An inspection ROV is towed and recovered by a relief line alongside its cable. Your part ties that line to the vehicle, so that the electrical connector never feels the pull.

It hangs under a 10 mm HDPE deck. Take as datum the midpoint between two vertical M6 screws, which lie 32 mm apart along the keel. They come down through the deck and end in lock nuts. The deck is solid from 33 mm ahead of the datum to 30 mm aft of it.

The line ends in a shackle with a 10 mm pin, lying across the keel, and pulls straight aft with up to 900 N. The part is always in fresh or sea water. One per vehicle, 100 a year.

We need one strong eye under two screws, so a single bent plate is enough. It is 3 mm stainless steel 316, laser-cut and bent once, with no weld to corrode.

The base is 56 mm long, which fits the solid part of the deck. The fin stands along the keel, so the pull lies in its plane. The 12 mm eye clears the pin, and 8 mm of metal behind it gives 900 / (2 × 8 × 3) = 19 MPa in shear.

The eye's centre is 25 mm below the deck. The part therefore tips about its aft edge, and the forward screw takes at most 22.5 N m / 44 mm = 510 N. The screws sit 20 mm from the fin's outer face, so the nuts clear the bend. The base then bends at the nut's edge: 510 × 13.5 on 42 mm³ is about 165 MPa, below a yield of about 205 MPa.

The fin's lower corners are rounded to 12 mm.

The model, in build123d:

```python
"""Tether anchor. Drawn fin upward; it hangs under the stern deck.

y runs aft. x = 0 is the fin's outer face, so the midpoint between the screws is at x = -20; the face against the deck is z = -3.
"""

from build123d import *

ANCHOR_T = 3
ANCHOR_L = 56
ANCHOR_W = 32
ANCHOR_DROP = 36
ANCHOR_EYE = 12
ANCHOR_PITCH = 32
ANCHOR_X = -20  # its bolts, beside the fin
CLEAR = {2: 2.4, 3: 3.4, 4: 4.5, 5: 5.5, 6: 6.6}
DOWN = (Align.CENTER, Align.CENTER, Align.MAX)
X = Vector(1, 0, 0)
SIDES = (-1, 1)


def spot(point, way, across=None):
    """A place whose z axis points along way."""
    return Location(Plane(Vector(point), x_dir=across, z_dir=way))


def outline(*corners):
    """A flat outline through (x, y); a third number rounds that corner, or chamfers it if negative."""
    with BuildSketch() as sketch:
        Polygon(*[c[:2] for c in corners], align=None)
        for x, y, size in (c for c in corners if len(c) > 2):
            corner = sketch.vertices().sort_by_distance((x, y, 0))[0]
            fillet(corner, size) if size > 0 else chamfer(corner, -size)
    return sketch.sketch


def bore(d, depth):
    Cylinder(d / 2, depth, align=DOWN, mode=Mode.SUBTRACT)


def angle_section(t, base, leg):
    """A sheet lying under y = 0 toward -x, bent up at a radius of t; the leg's outer face is x = 0."""
    return outline((-base, -t), (0, -t, 2 * t), (0, leg), (-t, leg), (-t, 0, t), (-base, 0))


t, half = ANCHOR_T, ANCHOR_L / 2
with BuildPart() as anchor:
    extrude(Plane.XZ * angle_section(t, ANCHOR_W, ANCHOR_DROP), half, both=True)
    extrude(Plane.YZ * outline((-half, -t), (half, -t), (half, ANCHOR_DROP, ANCHOR_EYE), (-half, ANCHOR_DROP, ANCHOR_EYE)), ANCHOR_W, both=True, mode=Mode.INTERSECT)
    with Locations(*[(ANCHOR_X, s * ANCHOR_PITCH / 2, 0) for s in SIDES]):
        bore(CLEAR[6], t)
    with Locations(spot((0, half - ANCHOR_EYE - 2, ANCHOR_DROP - ANCHOR_EYE - 2), X)):
        bore(ANCHOR_EYE, t)

result = anchor.part
```
